Two equal spur gears, 105 mm apart, carry a robot's twist drive across the wrist's cheek at 1:1, ahead of a 47:1 reducer, with 15 N m, 37 at peak, reversing often at up to 2,080 rpm in a small sealed grease bath. From the outer face of its bearing's inner ring, each gear's 17 mm shaft has a neck to 9 mm, a 19-tooth spline of module 0.8 from 9 to 18.5 and an M5 thread in its end; screw heads on a 64 mm circle rise to 2 mm, the round chamber is 114 mm across, and its cover lies at 27 mm. The maker cannot grind flanks, and needs 800 gears a year.

Equal gears on 105 mm centres give 42 teeth at module 2.5, with tips at 110 mm and 2 mm to the chamber wall. Peak tooth force is 37 / 0.0525 = 0.7 kN. On a 14 mm face this is about 51 MPa at the root.

Strength is easy, then, and wear matters more: the load reverses in little grease, and worn flanks would knock at each reversal. Little of that play reaches the tool, as the reducer divides it by 47: 0.1 mm of wear is 0.1 / 52.5 / 47 = 0.00004 rad there, or 0.012 mm at 300 mm from the axis. I take 16MnCr5, hob it, case harden it and polish the flanks, as we cannot grind out the slight distortion.

A 5 mm hub on the bearing side lifts the teeth 3 mm clear of the screw heads. The gear is 19 mm long, half a millimetre past the shaft's end, so the end screw's washer clamps it against the bearing.

The part in CadQuery (millimetres):

```python
"""Cross gear."""

import math
import cadquery as cq


def polar(r, angle, about=(0, 0)):
    return about[0] + r * math.cos(math.radians(angle)), about[1] + r * math.sin(math.radians(angle))


def spline_teeth(journal):
    return math.ceil(journal / SPLINE_MODULE) - 3


def spline_r(journal, modules):
    """The radius so many modules above a spline's pitch circle."""
    return round(SPLINE_MODULE * (spline_teeth(journal) / 2 + modules), 2)


SPLINE_MODULE = 0.8
TIP = 1
HUB_BORE = -0.5
BACKLASH = 0.1
MODULE, TEETH = 2.5, 42
SPAN = (5, 19)
HUB_R = 11.5
JOURNAL = 17


def half_tooth(module, teeth, r, backlash):
    """Half the angle that a 20 degree involute tooth spans at radius r."""
    base = module * teeth / 2 * math.cos(math.radians(20))
    roll = math.acos(min(base / r, 1))
    return math.degrees((math.pi / 2 - backlash / module) / teeth + math.tan(math.radians(20)) - math.radians(20) - math.tan(roll) + roll)


def teeth_outline(module, teeth, plane, backlash=BACKLASH):
    pitch = module * teeth / 2
    root, tip = pitch - 1.25 * module, pitch + module
    middle_r = (root + tip) / 2
    at_root, at_middle, at_tip = [half_tooth(module, teeth, r, backlash) for r in (root, middle_r, tip)]
    sketch = plane.moveTo(*polar(root, -at_root))
    for k in range(teeth):
        middle, following = 360 * k / teeth, 360 * (k + 1) / teeth
        sketch = (
            sketch
            .threePointArc(polar(middle_r, middle - at_middle), polar(tip, middle - at_tip))
            .threePointArc(polar(tip, middle), polar(tip, middle + at_tip))
            .threePointArc(polar(middle_r, middle + at_middle), polar(root, middle + at_root))
            .threePointArc(polar(root, (middle + following) / 2), polar(root, following - at_root))
        )
    return sketch.close()


def broach_outline(journal):
    teeth = spline_teeth(journal)
    flank = [(r, half_tooth(SPLINE_MODULE, teeth, r, 0)) for r in (spline_r(journal, height) for height in (HUB_BORE - 0.1, 0.2, TIP + 0.1))]
    return [polar(r, 360 * k / teeth + side * half) for k in range(teeth) for side in (-1, 1) for r, half in flank[::-side]]


def make_cross_gear():
    wheel = teeth_outline(MODULE, TEETH, cq.Workplane("XY", origin=(0, 0, SPAN[0]))).extrude(SPAN[1] - SPAN[0])
    hub = cq.Workplane("XY").circle(HUB_R).extrude(SPAN[1])
    bore = cq.Workplane("XY").circle(spline_r(JOURNAL, HUB_BORE)).extrude(SPAN[1])
    broach = cq.Workplane("XY").polyline(broach_outline(JOURNAL)).close().extrude(SPAN[1])
    return wheel.union(hub).cut(bore).cut(broach)


result = make_cross_gear()
```
